- Job: the round side wall of a medical cart's base. It encloses battery and power units and passes the wheels' load into the base.
- Datum: the drum's axis at its underside, y to the rear.
- Floor and top rim are steel discs of radius 183.24 mm, each 6.35 mm thick, at heights 0 to 6.35 and 211.65 to 218.
- At the rear stands a steel channel 150 mm wide over its flat sides, which run from y = 150 to 207. It closes the drum there.
- Five radial fins, 6.35 mm thick, stand at 54, 126, 198, 270 and 342° from +x. Each has two tongues 24 mm high, centred at heights 54 and 174.
- One fin may carry 900 N upward at radius 323 mm.
- Indoors, wiped with disinfectant.
- 300 a year.

The wall has to meet two discs, a flat-sided channel and five fins, so I roll one strip of 2.66 mm DC01 steel. Its inside radius is 183.34 mm, 0.1 mm over the discs. The arc covers 312° and stops where its inner edges are 150 mm apart, against the channel's sides. No closing seam is needed.

Ten slots are laser-cut in the flat, before rolling. At 6.55 x 24.2 mm they give the tongues 0.2 mm of play, so the fins find their own angle and height for welding.

The tongues sit 120 mm apart. A fin's 900 N acts 137 mm outside the wall and becomes a pair of forces of 900 x 137 / 120 = 1,030 N. Round one tongue the weld has about 161 mm² through the wall, so with its half of the 900 N it sees some 7 MPa. Powder coating follows welding.

The part in build123d (millimetres):

```python
"""Drum."""

import math
from build123d import *

THICK = 2.66
PLATE = 6.35
TENON, TENON_PLAY = 24, 0.2  # the tongues that locate a plate in the slots of a sheet before it is welded
RING_Z = 162
CASTOR_ANGLES = [90 + 72 * k for k in range(5)]
FIN_ANGLES = [a + 36 for a in CASTOR_ANGLES]
DRUM_D, DRUM_Z, DRUM_H = 372, 38, 218
DRUM_IN = DRUM_D / 2 - THICK
FIN_TENONS = (-70, 50)
FOOT_W = 150
DRUM_HALF = 180 - math.degrees(math.asin(FOOT_W / 2 / DRUM_IN))  # half the angle that a rolled piece takes
CUT = Mode.SUBTRACT


def sin(degrees):
    return math.sin(math.radians(degrees))


def cos(degrees):
    return math.cos(math.radians(degrees))


def polar(r, degrees):
    return (r * cos(degrees), r * sin(degrees))


def outline(*corners):
    """A face through corners (x, y), or (x, y, radius); (x, y, "via") is a point on an arc between its neighbours."""
    points = [Vector(c[0], c[1]) for c in corners]
    ends, edges, n = [], [], len(corners)
    for k, (p, corner) in enumerate(zip(points, corners)):
        ends.append((p, p))
        if len(corner) > 2 and corner[2] not in (0, "via"):
            u, v = (points[k - 1] - p).normalized(), (points[(k + 1) % n] - p).normalized()
            half, r = math.radians(u.get_angle(v)) / 2, corner[2]
            ends[k] = (p + u * (r / math.tan(half)), p + v * (r / math.tan(half)))
            edges.append(Edge.make_three_point_arc(ends[k][0], p + (u + v).normalized() * (r / math.sin(half) - r), ends[k][1]))
    for k, corner in enumerate(corners):
        start, end = ends[k][1], ends[(k + 1) % n][0]
        if corner[-1] == "via":
            edges.append(Edge.make_three_point_arc(ends[k - 1][1], start, end))
        elif corners[(k + 1) % n][-1] != "via" and (end - start).length > 1e-6:
            edges.append(Edge.make_line(start, end))
    face = Face(Wire.combine(edges)[0])
    return face if face.normal_at().Z > 0 else -face


def rolled(r, t, middle, half):
    """The section of a rolled strip of outside radius r, half degrees to each side of the direction middle."""
    return outline(polar(r, middle - half), (*polar(r, middle), "via"), polar(r, middle + half), polar(r - t, middle + half), (*polar(r - t, middle), "via"), polar(r - t, middle - half))


with BuildPart() as drum:
    extrude(rolled(DRUM_D / 2, THICK, 270, DRUM_HALF), DRUM_H)
    with Locations(*[Rot(0, 0, a) * Pos(DRUM_IN, 0, RING_Z + z - DRUM_Z) for a in FIN_ANGLES for z in FIN_TENONS]):
        Box(4 * THICK, PLATE + TENON_PLAY, TENON + TENON_PLAY, mode=CUT)

result = drum.part
```
